The base carries a six-axis handling arm on its pedestal and houses the swivel drive, which goes in from below. Measured from the floor on the swivel axis, x forward, four M10 bolts stand on a 132 mm square, with 6 mm locating pins at (50, −76) and (−50, 76); the swivel reducer sits at 163 mm on an 85 mm spigot 3 mm deep, with sixteen M5 threads on a 100 mm circle; its 142 mm outer ring turns above that, and the turret starts at 201 mm; a motor plate closes the greased gear space at 138 mm, where a 56 mm gear turns on the axis and a 32 mm pinion 42 mm out, at 45°; a 2 mm bottom plate, 163 mm square with cut corners, closes the underside with eight M4, its gasket against a face 5.5 mm up; and a connector plate of 78 by 150 mm closes the back at x = −92, centred 92 mm up. It takes 580 N m of tilt, 11 kN sideways on a 14 mm stop pin 90 mm ahead, and coolant to IP67; 3,000 are made a year.

This is a closed box with a gear case hanging inside it, so I cast it in A356 in a steel mould round a sand core; 3,000 a year pays for the mould. Walls are 6 mm, the gear case's 5 mm; the bore for the lip seal leaves about 3 mm round it. The deck under the reducer is 12 mm, and fourteen M5 go up through it; the two threads over the pinion stay empty.

Tilt is worst along a diagonal of the bolt square, 187 mm long, where 580 N m pulls one floor bolt with at most 3.1 kN. The feet are 16 mm thick, and flutes in the corners leave 11.4 mm round each bolt's centre for head and key.

The top is bored 149 mm for a lip seal on the turning ring. A boss in front holds the stop pin 32 mm deep. Two threaded ports lead grease in and out of the gear case. Underside, top and connector face are milled, and the outside is painted.

The part in CadQuery (millimetres):

```python
"""Base."""

import math
import cadquery as cq

PITCH = {3: 0.5, 4: 0.7, 5: 0.8, 6: 1, 8: 1.25, 10: 1, 14: 1}
CLEARANCE = {3: 3.4, 4: 4.5, 5: 5.5, 6: 6.6, 8: 9}


def below(z):
    """The plane at that height that looks down."""
    return cq.Plane((0, 0, z), (1, 0, 0), (0, 0, -1))


def radial(angle, radius, z):
    """The plane that looks outward from a round about the Z axis."""
    return cq.Plane((*polar(radius, angle), z), (0, 0, 1), (*polar(1, angle), 0))


def polar(radius, angle):
    return radius * math.cos(math.radians(angle)), radius * math.sin(math.radians(angle))


def ring(circle, count, start=0):
    return [polar(circle / 2, start + 360 * k / count) for k in range(count)]


def grid(xs, ys):
    return [(x, y) for x in xs for y in ys]


def flipped(points):
    return [(x, -y) for x, y in points]


def rotated(points, angle):
    return [polar(math.hypot(x, y), math.degrees(math.atan2(y, x)) + angle) for x, y in points]


STOCK = 2.5  # on the machined faces of gravity die castings
DRAFT = math.tan(math.radians(1.5))
LEAD_IN = 0.5
DOWEL_FIT = 0.02
PORT_PLUG = 6
ZERO_MARK = (2, 0.8)  # a pair of these lines up across each joint at its zero
SWIVEL_PILOT = 85
SWIVEL_RIM = 142
BASE_ROWS = [(-STOCK, 87, 4.2), (70, 83, 3.8), (135, 80, 3.3), (180, 78, 2.3), (200 + STOCK, 77.5, 2)]
BASE_TOP, BASE_WALL, FOOT_HIGH = 200, 6, 16
FOOT_SQUARE, FOOT_HOLE, FOOT_RADIUS, FLUTE_RADIUS = 132, 12, 14, 10.5  # for four M10
BOX_BACK, BOX_HALF, BOX_LOW, BOX_HIGH = -92, 47, 5, 180
PANEL_WINDOW = (56, 126, 8)
PANEL_MIDDLE = 92
FLOOR_RECESS = 5.5
FLOOR_FLANGE = 17
FLOOR_PLATE, FLOOR_OPENING = (81.5, 82.5), (71, 76)  # half across the sides and across the cut corners
SWIVEL_MODULE = 1
PINION_TEETH = 30
GEAR_TEETH = 54
SWIVEL_CENTRES = SWIVEL_MODULE * (PINION_TEETH + GEAR_TEETH) / 2
SWIVEL_MOTOR_TURN = 45
SWIVEL_SEAT, DECK, GEAR_CASE_LOW, CASE_WALL, PINION_ROOM = 163, 12, 138, 5, [(18, 155), (12, 159)]
GEAR_CASE = (36, PINION_ROOM[0][0] + CASE_WALL, 20)  # the two round ends and the hollow arcs between them
STOP_RADIUS = 90
STOP_PAD = 20
STOP_PIN = 14
STOP_SEAT = 176
STOP_SUNK = 32
STOP_BOSS = 13
SWIVEL_SEAL, SWIVEL_MARK = 149, 120
FLOOR_SCREWS = grid((-76.5, 76.5), (-24, 24)) + grid((-24, 24), (-76.5, 76.5))
PANEL_SCREWS = grid((-32.5, 32.5), (-66, -22, 22, 66))
SWIVEL_THREADS = ring(100, 16, SWIVEL_MOTOR_TURN + 11.25)
SWIVEL_SCREWS = SWIVEL_THREADS[1:-1]  # none over the pinion
CASE_CIRCLE, CASE_BOSS, CASE_REACH = 105, 4.5, 68
CASE_SCREWS = [(52, 35), *(polar(CASE_CIRCLE / 2, angle) for angle in (67.5, 112.5, 180, 247.5, 292.5)), (52, -35)]
CASE_PIVOT = [(0, CASE_CIRCLE / 2)]  # the motor plate is swung about this dowel until the gears run without play, and then screwed tight
FLUTE_FLOOR = math.sqrt(2) * FOOT_SQUARE / 2 - 11.5
BASE_SEAT = [(SWIVEL_SEAL, 4.5), (SWIVEL_RIM + 2, BASE_TOP - SWIVEL_SEAT), (SWIVEL_PILOT, BASE_TOP - SWIVEL_SEAT + 5)]  # (diameter, down to depth)


def section(x, y0, y1, half, n):
    """The outline across X at x: y0 to y1, and half to each side of the parting z = 0, from which it leans by the draft. n: 2 an ellipse, 6 nearly square."""
    y, wide, lean, edges = (y0 + y1) / 2, (y1 - y0) / 2, DRAFT * half, []
    turns = [k * math.pi / 400 for k in range(401)]
    rise = [math.sin(t) ** (2 / n) if 0 < k < 400 else 0 for k, t in enumerate(turns)]
    for high in (half, -half):
        fine = [
            cq.Vector(x, y + (wide - lean * r) * math.copysign(abs(math.cos(t)) ** (2 / n), math.cos(t)), high * r)
            for t, r in zip(turns, rise)
        ]
        run = [0]
        for a, b in zip(fine, fine[1:]):
            run.append(run[-1] + (b - a).Length)
        points = [fine[0]]
        for k in range(1, 12):
            s = run[-1] * k / 12
            i = sum(r <= s for r in run) - 1
            points.append(fine[i] + (fine[i + 1] - fine[i]) * ((s - run[i]) / (run[i + 1] - run[i])))
        points.append(fine[-1])
        ways = [cq.Vector(0, -lean, way * high).normalized() * (run[-1] / 12) for way in (1, -1)]
        edges.append(cq.Edge.makeSpline(points, tangents=ways, parameters=list(range(13)), scale=False))
    return cq.Wire.assembleEdges(edges)


def even(rows, count=12):
    """Rows at even steps, on curves that pass through the given ones and never overshoot them."""
    steps = [b[0] - a[0] for a, b in zip(rows, rows[1:])]
    rates = [[(v - u) / h for u, v in zip(a, b)] for a, b, h in zip(rows, rows[1:], steps)]
    slopes = [rates[0], *([2 * p * q / (p + q) if p * q > 0 else 0 for p, q in zip(a, b)] for a, b in zip(rates, rates[1:])), rates[-1]]
    for i in range(count):
        s, k = i * sum(steps) / (count - 1), 0
        while k < len(steps) - 1 and s > steps[k]:
            s, k = s - steps[k], k + 1
        t, h = s / steps[k], steps[k]
        yield [
            (1 + 2 * t) * (1 - t) ** 2 * a + t * (1 - t) ** 2 * h * p + t * t * (3 - 2 * t) * b + t * t * (t - 1) * h * q
            for a, b, p, q in zip(rows[k], rows[k + 1], slopes[k], slopes[k + 1])
        ]


def body(rows, plane, wall=0):
    """A smooth solid through rows (x, y0, y1, half, n); with a wall, the room inside it."""
    at = cq.Location(plane)
    wires = [section(x, y0 + wall, y1 - wall, half - wall, n).moved(at) for x, y0, y1, half, n in even(rows)]
    return cq.Workplane(obj=cq.Solid.makeLoft(wires))


def lozenge(workplane, ra, rb, run, neck, length):
    """Two round ends, the second at run along x, and the two hollow arcs that join them."""
    p, q = ra + neck, rb + neck
    along = (p * p - q * q + run * run) / (2 * run)
    across = math.sqrt(p * p - along * along)
    x0, y0 = along * ra / p, across * ra / p
    x1, y1 = run + (along - run) * rb / q, across * rb / q
    return (
        workplane.moveTo(x0, y0)
        .threePointArc((along, across - neck), (x1, y1))
        .threePointArc((run + rb, 0), (x1, -y1))
        .threePointArc((along, neck - across), (x0, -y0))
        .threePointArc((-ra, 0), (x0, y0))
        .close()
        .extrude(length)
    )


def oblong(x, z, wide, high, radius, length):
    """A bar along x with rounded corners."""
    return cq.Workplane("YZ", origin=(x, 0, z)).rect(wide, high).extrude(length).edges("|X").fillet(radius)


def octagon(z, length, side, corner, inset=0):
    square = cq.Workplane("XY", origin=(0, 0, z)).rect(2 * (side - inset), 2 * (side - inset)).extrude(length)
    corners = (
        cq.Workplane("XY", origin=(0, 0, z))
        .rect(2 * (corner - inset), 2 * (corner - inset))
        .extrude(length)
        .rotate((0, 0, 0), (0, 0, 1), 45)
    )
    return square.intersect(corners).edges("|Z").fillet(14 - inset)


def rod(radius, low, high):
    return cq.Workplane("XY", origin=(0, 0, low)).circle(radius).extrude(high - low)


def spun(points):
    """A solid of revolution about Z, from (radius, height)."""
    return cq.Workplane("XZ").polyline(list(dict.fromkeys(points))).close().revolve(360, (0, 0, 0), (0, 1, 0))


def drilled(plane, points, d, depth, pilot=(), sink=()):
    """Like holes that go down from a plane, through unless they end in a pilot hole (diameter, depth); a counterbore (diameter, height) stands above."""
    r = d / 2
    if sink:
        top = [(0, sink[1] + 1), (sink[0] / 2, sink[1] + 1), (sink[0] / 2, 0), (r, 0)]
    else:
        top = [(0, 0.5), (r, 0.5)]
    if pilot:
        tip = [(r, -depth), (pilot[0] / 2, -depth), (pilot[0] / 2, -pilot[1]), (0, -pilot[1] - 0.3 * pilot[0])]
    else:
        tip = [(r, -depth - 0.5), (0, -depth - 0.5)]
    bit = spun(top + tip).val()
    return cq.Workplane(plane).pushPoints(points).eachpoint(lambda at: bit.moved(at), useLocalCoordinates=True)


def tapped(plane, points, m, depth, passage=0):
    """Threads; a passage runs on behind them."""
    return drilled(plane, points, m, depth, (round(m - PITCH[m] + 0.01, 1), passage or depth + 1.75 * PITCH[m]))


def reamed(plane, points, d, depth, sink=()):
    return drilled(plane, points, d, depth, (round(0.97 * d if d < 13 else d - 0.5, 1), depth + 0.6), sink)


def port(plane, passage):
    """For grease or oil; a set screw closes it."""
    return tapped(plane, [(0, 0)], PORT_PLUG, PORT_PLUG + 2.5, passage)


UPRIGHT = cq.Plane((0, 0, 0), (0, 0, 1), (0, 1, 0))


def flutes(grown):
    """The four corner flutes of the base, which give room to the floor bolts."""
    corner, far = FOOT_SQUARE / 2 - FLUTE_RADIUS - grown, 120
    return (
        cq.Workplane("XY", origin=(0, 0, -10))
        .polyline([(corner, corner), (far, corner - 6), (far, far), (corner - 6, far)])
        .close()
        .extrude(BASE_TOP + 20)
        .edges("|Z")
        .edges(cq.selectors.NearestToPointSelector((0, 0, BASE_TOP / 2)))
        .fillet(FLUTE_RADIUS + grown)
        .mirror("YZ", union=True)
        .mirror("XZ", union=True)
    )


def base_outside():
    # the rims of the flutes are rounded
    part = (
        body([(z, -half, half, half, n) for z, half, n in BASE_ROWS], UPRIGHT)
        .cut(flutes(0))
        .edges("not |Z")
        .filter(lambda e: min(abs(e.Center().x), abs(e.Center().y)) > 40)
        .fillet(2.5)
    )

    half = FOOT_SQUARE / 2 + FOOT_RADIUS
    feet = (
        cq.Workplane("XY", origin=(0, 0, -STOCK))
        .polyline([(half + 3, 0), (half, half), (-half, half), (-half - 3, 0), (-half, -half), (half, -half)])
        .close()
        .extrude(STOCK + FOOT_HIGH)
        .edges("|Z")
        .filter(lambda e: abs(e.Center().y) > 1)
        .fillet(FOOT_RADIUS)
    )
    part = part.union(feet)

    box = body([(BOX_BACK - STOCK, BOX_LOW, BOX_HIGH, BOX_HALF, 7), (-45, BOX_LOW, BOX_HIGH + 4, BOX_HALF + 2, 7)], cq.Plane.named("XZ"))
    part = part.union(box)

    # carries the stop pin; its top and bottom lean by the draft to both sides of the parting y = 0
    low, high, half = STOP_SEAT - STOP_SUNK - 8, STOP_SEAT + 1.5, 20
    lean = DRAFT * half
    drafted = (
        cq.Workplane("YZ", origin=(-150, 0, 0))
        .polyline([(0, low), (half, low + lean), (half, high - lean), (0, high), (-half, high - lean), (-half, low + lean)])
        .close()
        .extrude(300)
    )
    boss = (
        cq.Workplane("XY", origin=(STOP_RADIUS - 10, 0, 0))
        .slot2D(20 + 2 * STOP_BOSS, 2 * STOP_BOSS)
        .extrude(BASE_TOP)
        .intersect(drafted)
    )
    return part.union(boss)


def turned_to_motor(z):
    return cq.Workplane(cq.Plane((0, 0, z), (*polar(1, SWIVEL_MOTOR_TURN), 0), (0, 0, 1)))


def base_core():
    deck, case_low = SWIVEL_SEAT - DECK, GEAR_CASE_LOW - STOCK
    part = (
        body([(z, -half, half, half, n) for z, half, n in BASE_ROWS], UPRIGHT, BASE_WALL)
        .intersect(cq.Workplane("XY", origin=(0, 0, FLOOR_FLANGE)).rect(300, 300).extrude(deck - FLOOR_FLANGE))
        .cut(flutes(5))
        .union(oblong(BOX_BACK + 13, (FLOOR_FLANGE + deck) / 2 + 2, 2 * BOX_HALF - 16, deck - FLOOR_FLANGE - 4, 20, 25))
    )

    # the gear case and the bosses of its floor hang from the deck
    gear_end, pinion_end, neck = GEAR_CASE
    part = part.cut(lozenge(turned_to_motor(case_low), gear_end, pinion_end, SWIVEL_CENTRES, neck, 30))
    part = part.cut(turned_to_motor(case_low).pushPoints(CASE_SCREWS + CASE_PIVOT).circle(CASE_BOSS).extrude(30))

    low = GEAR_CASE_LOW - 6
    for radius, top in PINION_ROOM:
        part = part.union(turned_to_motor(low).center(SWIVEL_CENTRES, 0).circle(radius).extrude(top - low))
    gear, reducer = gear_end - CASE_WALL, BASE_SEAT[1][0] / 2 - STOCK
    room = spun([
        (0, low), (gear, low), (gear, SWIVEL_SEAT + STOCK),
        (reducer, SWIVEL_SEAT + STOCK), (reducer, BASE_TOP + 6), (0, BASE_TOP + 6),
    ])
    return (
        part.union(room)
        .union(octagon(-6, FLOOR_FLANGE + 8, *FLOOR_OPENING))
        .union(oblong(BOX_BACK - 6, PANEL_MIDDLE, *PANEL_WINDOW, 22))
    )


def bore():
    """The stepped bore of the swivel, each step with its lead-in."""
    points, start = [(0, 1), (BASE_SEAT[0][0] / 2 + LEAD_IN, 1)], 0
    for d, end in BASE_SEAT:
        points += [(d / 2 + LEAD_IN, -start), (d / 2, -start - LEAD_IN), (d / 2, -end)]
        start = end
    return spun(points + [(0, -start)]).translate((0, 0, BASE_TOP))


base = base_outside().cut(base_core())
base = base.intersect(cq.Workplane("XY", origin=(BOX_BACK, 0, 0)).box(300, 300, BASE_TOP, centered=(False, True, False)))
base = base.cut(octagon(FLOOR_RECESS - 10, 10, *FLOOR_PLATE, inset=-0.5))
base = base.cut(rod(CASE_REACH, GEAR_CASE_LOW - STOCK - 1, GEAR_CASE_LOW))
base = base.cut(bore())

# feet
base = base.cut(drilled(below(0), grid((-FOOT_SQUARE / 2, FOOT_SQUARE / 2), (-FOOT_SQUARE / 2, FOOT_SQUARE / 2)), FOOT_HOLE, FOOT_HIGH))
# locating pins
base = base.cut(reamed(below(0), [(50, 76), (-50, -76)], 6, 8))
# bottom plate
base = base.cut(tapped(below(FLOOR_RECESS), FLOOR_SCREWS, 4, 8.2))
# motor plate
base = base.cut(tapped(below(GEAR_CASE_LOW), flipped(rotated(CASE_SCREWS, SWIVEL_MOTOR_TURN)), 4, 9.5))
# motor plate dowel
base = base.cut(reamed(below(GEAR_CASE_LOW), flipped(rotated(CASE_PIVOT, SWIVEL_MOTOR_TURN)), 4 - DOWEL_FIT, 8))
# reducer
reducer_low = SWIVEL_SEAT - DECK + 1
base = base.cut(drilled(below(reducer_low), flipped(SWIVEL_SCREWS), CLEARANCE[5], DECK - 1, sink=(11, reducer_low - GEAR_CASE_LOW)))
# stop pin
base = base.cut(reamed(cq.Plane((0, 0, STOP_SEAT)), [(STOP_RADIUS, 0)], STOP_PIN, STOP_SUNK, sink=(STOP_PAD + 1, 2)))
# grease inlet and outlet
for angle, passage in ((0, 30), (90, 52)):
    base = base.cut(port(radial(SWIVEL_MOTOR_TURN + angle, FLUTE_FLOOR, SWIVEL_SEAT - DECK / 2), passage))
# zero mark
base = base.cut(drilled(radial(SWIVEL_MARK, 78.7, BASE_TOP - 7), [(0, 0)], *ZERO_MARK, pilot=ZERO_MARK))
# connector plate
base = base.cut(tapped(cq.Plane((BOX_BACK, 0, PANEL_MIDDLE), (0, -1, 0), (-1, 0, 0)), PANEL_SCREWS, 4, 9.5))

result = base
```
